An extendable undercarriage has a centre frame with a side plate at each end of its sleeves. One side's beams and cylinder pass through this plate. x runs along it from its middle, z is height above ground, in mm.

- Two sleeves weld to its inner face: centred at x = ±168, 134 wide, z = 157 to 281. The edge of the top plate that lies on them, z = 281 to 293, welds to the same face.
- Openings for the beams, 53 x 105.2, at x = -135.5 and 200.5, z = 220. The sleeves' other halves must be closed.
- A slide pad over each beam has a rib, 24 long across the beam, 5 high and 11.5 thick, to be held against sliding out. A 10 mm collar with the same 53 x 105.2 opening is welded to the outer face round each beam.
- At x = 50, z = 200 a 60 mm cylinder is inserted. Its saddle is 60 wide and reaches 48 above the axis. Later, lugs 69 wide and 53 high enter there.
- Up to 37 kN upward at one beam; 31 kN from the other cylinder's lugs at x = -50.
- Ground clearance 80. 200 a year.

Three shaped openings in a flat plate that is welded all round: that is laser-cut S355, 12 mm thick. The same part serves both ends, turned half round.

The cylinder's passage is 78 mm wide and runs from z = 148 to 252. Its lower end is fully round. The upper corners have only an 18 mm radius, because the saddle's square top has to go through; a full round would foul it.

The ends of the plate stop at z = 148, level with the passage's bottom, so a straight lower edge would leave nothing under the passage. I therefore deepen the middle 220 mm to z = 92, with ramps at each side. That leaves 56 mm of plate to carry the frame's twist, and keeps 92 mm above the ground.

A notch over each beam opening, 24.5 mm wide and 6 mm deep, takes the pad's rib with 1 mm above it. It goes right through the plate; the end of the sleeve's roof shuts it on the inside and the collar on the outside, which leaves the rib 0.5 mm of play along the beam. No screw is needed in the sliding path.

CAD program (FreeCAD, mm):

```python
"""Cheek. Closes the other side's sleeves, and lets this side's beams and cylinder through.

Drawn flat: y is the height above ground, and z runs outward from the inner face.
"""

import FreeCAD as App
import Part
from FreeCAD import Vector

BEAM_W = 50
BEAM_H = 100
BEAM_Z = 220
BEAM_PLAY = 3  # sideways: takes up the tube's tolerance, the paint and the pitch of the welded beams
WEAR_T = 2.5
WEAR_FIT = 0.2
KEY_L, KEY_H, KEY_PLAY, KEY_ROOM = 24, 5, 0.5, 6  # the rib on a pad's back, and its notch in the cheek
BORE_W, BORE_H = BEAM_W + BEAM_PLAY, BEAM_H + 2 * WEAR_T + WEAR_FIT
DIVIDER_T = 12
SLEEVE_PITCH = 336
STAGGER = (BORE_W + DIVIDER_T) / 2  # the beams that pass through lie this far from a sleeve's middle, towards +x
CHEEK_T, CHEEK_L, CHEEK_BOTTOM, CHEEK_TOP = 12, 488, 148, 288
BELLY_Z, BELLY_L, BELLY_RAMP = 92, 220, 110  # the cheek is deeper between the sleeves, where it carries the frame's twist
PASSAGE_W, PASSAGE_BOTTOM, PASSAGE_TOP, PASSAGE_R = 78, 148, 252, 18  # for the cylinder and the track frame's lugs
PAD_R = 5
CYLINDER_OFFSET = 50


def upright_edges(shape):
    return [e for e in shape.Edges if e.BoundBox.ZLength > CHEEK_T / 2]


def rounded_box(x, y, width, height, radius):
    """A block as thick as the cheek, centred on x and y, with rounded corners."""
    box = Part.makeBox(width, height, CHEEK_T, Vector(x - width / 2, y - height / 2, 0))
    return box.makeFillet(radius, upright_edges(box))


half = [(CHEEK_L / 2, CHEEK_TOP), (CHEEK_L / 2, CHEEK_BOTTOM), (BELLY_L / 2 + BELLY_RAMP, CHEEK_BOTTOM), (BELLY_L / 2, BELLY_Z)]
points = [Vector(-x, z, 0) for x, z in half] + [Vector(x, z, 0) for x, z in half[::-1]]
outline = Part.Face(Part.makePolygon(points + points[:1]))
cheek = outline.extrude(Vector(0, 0, CHEEK_T))
cheek = cheek.makeFillet(PAD_R, upright_edges(cheek))

for x in (STAGGER - SLEEVE_PITCH / 2, STAGGER + SLEEVE_PITCH / 2):
    cheek = cheek.cut(rounded_box(x, BEAM_Z, BORE_W, BORE_H, PAD_R))
    cheek = cheek.cut(rounded_box(x, BEAM_Z + BORE_H / 2, KEY_L + KEY_PLAY, 2 * KEY_ROOM, KEY_ROOM - KEY_H))

# The passage is round at the bottom and has rounded corners at the top
left, right = CYLINDER_OFFSET - PASSAGE_W / 2, CYLINDER_OFFSET + PASSAGE_W / 2
spring = PASSAGE_BOTTOM + PASSAGE_W / 2
a, b = Vector(left, spring, 0), Vector(right, spring, 0)
c, d = Vector(right, PASSAGE_TOP, 0), Vector(left, PASSAGE_TOP, 0)
passage_wire = Part.Wire([
    Part.Arc(a, Vector(CYLINDER_OFFSET, PASSAGE_BOTTOM, 0), b).toShape(),
    Part.LineSegment(b, c).toShape(),
    Part.LineSegment(c, d).toShape(),
    Part.LineSegment(d, a).toShape(),
])
passage = Part.Face(passage_wire).extrude(Vector(0, 0, CHEEK_T))
passage = passage.makeFillet(PASSAGE_R, [e for e in upright_edges(passage) if e.CenterOfMass.y > PASSAGE_TOP - 1])
cheek = cheek.cut(passage)

result = cheek.removeSplitter()
Part.show(result)
```
